Joins a pipette's ejector rod to the steel arm that works its tip ejector. The user must be able to swing the arm off by hand for cleaning. Datum: the rod's axis and the lower end of its waist.
- Rod: 4 mm, with a waist 2.8 mm across and 4.0 mm long.
- Arm: a shallow channel of 0.8 mm steel, 8.4 mm wide and 2.5 mm deep, curved to an outside radius of 5.35 mm, parallel to the rod and hollow toward it. Its back lies 5.85 mm from the rod's axis, and its end 3.3 mm above datum. A slot of 2.6 × 1.2 mm pierces it 1.6 mm below that end. The two stay joined for life.
- A nut on the other side of the rod comes within 3.35 mm of the axis.
- A fixed flange lies 0.3 mm above the waist's upper end. On the arm's side, from about 6.1 mm off the axis outward, the housing's foot lies only 0.1 mm above that end.
- Thrust along the rod: up to 45 N down, over an 11.5 mm stroke.
- Ethanol, steam at 121 °C. 20,000 a year.

A snap across the waist lets the user take the arm off without tools, while the rod's shoulders carry the thrust. The block is 3.9 mm high, so it has 0.1 mm of play in the waist.

Its throat opens sideways, square to the line from rod to arm, so swinging the arm snaps it on or off. The throat is about 0.3 mm narrower than the waist and flares toward the block's edge. A slit beside the seat lets the inner jaw give. PVDF bends at the snap without cracking and stands steam and ethanol.

Toward the nut the block reaches 2.9 mm, which leaves about 0.4 mm. Under 45 N the upper shoulder bears on about 3.4 mm², some 13 MPa.

I mould it round the arm's end. The plastic fills the slot and locks the arm in, and closes over its end, so the downward push goes into the steel's edge and not into the slot alone.

The part in FreeCAD (millimetres):

```python
"""Coupling.

The origin is on the rod's axis at the block's lower face, 0.1 mm above the lower end of the waist; z points up and +x toward the arm.
"""

import FreeCAD as App
import Part
from FreeCAD import Vector
from math import atan, cos, radians, sin, sqrt, tan

DRAFT = 0.6
LEAN = tan(radians(DRAFT))
EJECT_X = 14.5
WAIST_D = 2.8
CLASP = 0.3
COUPLING_Z, COUPLING_H, COUPLING_GRIP = -4, 3.9, 3.2
ARM_Z, ARM_T, ARM_R, ARM_W, ARM_DEPTH = -66, 0.8, 4.55, 8.4, 2.5
CRANK = 15
ARM_L, ARM_TRIM = COUPLING_Z + COUPLING_GRIP - ARM_Z, 0.1  # its trimmed edges may stand so far out


def line(a, b):
    return Part.makeLine(a, b)


def arc(a, b, c):
    return Part.Arc(a, b, c).toShape()


def make_ejector_arm(edge=0):
    """The straight upper end of the arm, which the coupling grips."""
    r, key_z, top = ARM_R + ARM_T, ARM_L - COUPLING_GRIP / 2, ARM_L + edge
    length = 10
    z = top - length
    x, y = r - ARM_DEPTH - edge, ARM_W / 2 + edge
    x_out, y_in = sqrt(r**2 - y**2), sqrt(ARM_R**2 - x**2)

    def p(px, py):
        return Vector(CRANK + px, py, z)

    channel = Part.Wire([
        line(p(x, y_in), p(x, y)),
        line(p(x, y), p(x_out, y)),
        arc(p(x_out, y), p(r, 0), p(x_out, -y)),
        line(p(x_out, -y), p(x, -y)),
        line(p(x, -y), p(x, -y_in)),
        arc(p(x, -y_in), p(ARM_R, 0), p(x, y_in)),
    ])
    arm = Part.Face(channel).extrude(Vector(0, 0, length))

    # hole for the coupling
    w, h = 2.6 / 2, 1.2 / 2

    def q(py, pz):
        return Vector(CRANK, py, key_z + pz)

    slot = Part.Wire([
        line(q(h - w, -h), q(w - h, -h)),
        arc(q(w - h, -h), q(w, 0), q(w - h, h)),
        line(q(w - h, h), q(h - w, h)),
        arc(q(h - w, h), q(-w, 0), q(h - w, -h)),
    ])
    return arm.cut(Part.Face(slot).extrude(Vector(10, 0, 0)))


def blank_outline(z, grow):
    cx, x, y, r = 2.3, 10.4 / 2 + grow, 11 / 2 + grow, 4 + grow
    m = r * (1 - sqrt(0.5))

    def p(px, py):
        return Vector(cx + px, py, z)

    return Part.Wire([
        line(p(r - x, -y), p(x - r, -y)),
        arc(p(x - r, -y), p(x - m, m - y), p(x, r - y)),
        line(p(x, r - y), p(x, y - r)),
        arc(p(x, y - r), p(x - m, y - m), p(x - r, y)),
        line(p(x - r, y), p(r - x, y)),
        arc(p(r - x, y), p(m - x, y - m), p(-x, y - r)),
        line(p(-x, y - r), p(-x, r - y)),
        arc(p(-x, r - y), p(m - x, m - y), p(r - x, -y)),
    ])


def seat_outline(z, grow):
    throat = (WAIST_D - CLASP - COUPLING_H * LEAN) / 2
    flare = atan((3.2 - throat) / (6 - 1.3))
    r = WAIST_D / 2 + 0.04 + grow
    t, t_y = throat + grow, 1.3 - grow * tan(flare / 2)
    mouth, mouth_y = 3.2 + grow * (1 + sin(flare)) / cos(flare), 6 + grow
    slit_r = 1.2 / 2 + grow
    left, right = -0.6 - slit_r, -0.6 + slit_r
    seat_y = sqrt(r**2 - t**2)
    left_y, right_y = -sqrt(r**2 - left**2), -sqrt(r**2 - right**2)

    def p(px, py):
        return Vector(px, py, z)

    return Part.Wire([
        arc(p(right, right_y), p(r, 0), p(t, seat_y)),
        line(p(t, seat_y), p(t, t_y)),
        line(p(t, t_y), p(mouth, mouth_y)),
        line(p(mouth, mouth_y), p(-mouth, mouth_y)),
        line(p(-mouth, mouth_y), p(-t, t_y)),
        line(p(-t, t_y), p(-t, seat_y)),
        arc(p(-t, seat_y), p(-r, 0), p(left, left_y)),
        line(p(left, left_y), p(left, -2.6)),
        arc(p(left, -2.6), p(-0.6, -2.6 - slit_r), p(right, -2.6)),
        line(p(right, -2.6), p(right, right_y)),
    ])


def coupling_blank():
    grow = COUPLING_H * LEAN
    blank = Part.makeLoft([blank_outline(0, grow), blank_outline(COUPLING_H, 0)], True, True)
    # seat of the rod, its flared throat, and a slit that lets the inner jaw give
    seat = Part.makeLoft([seat_outline(0, 0), seat_outline(COUPLING_H, grow)], True, True)
    return blank.cut(seat)


blank, arm = coupling_blank(), make_ejector_arm(ARM_TRIM)
arm.translate(Vector(-EJECT_X, 0, ARM_Z - COUPLING_Z))

result = blank.cut(arm).removeSplitter()
Part.show(result)
```
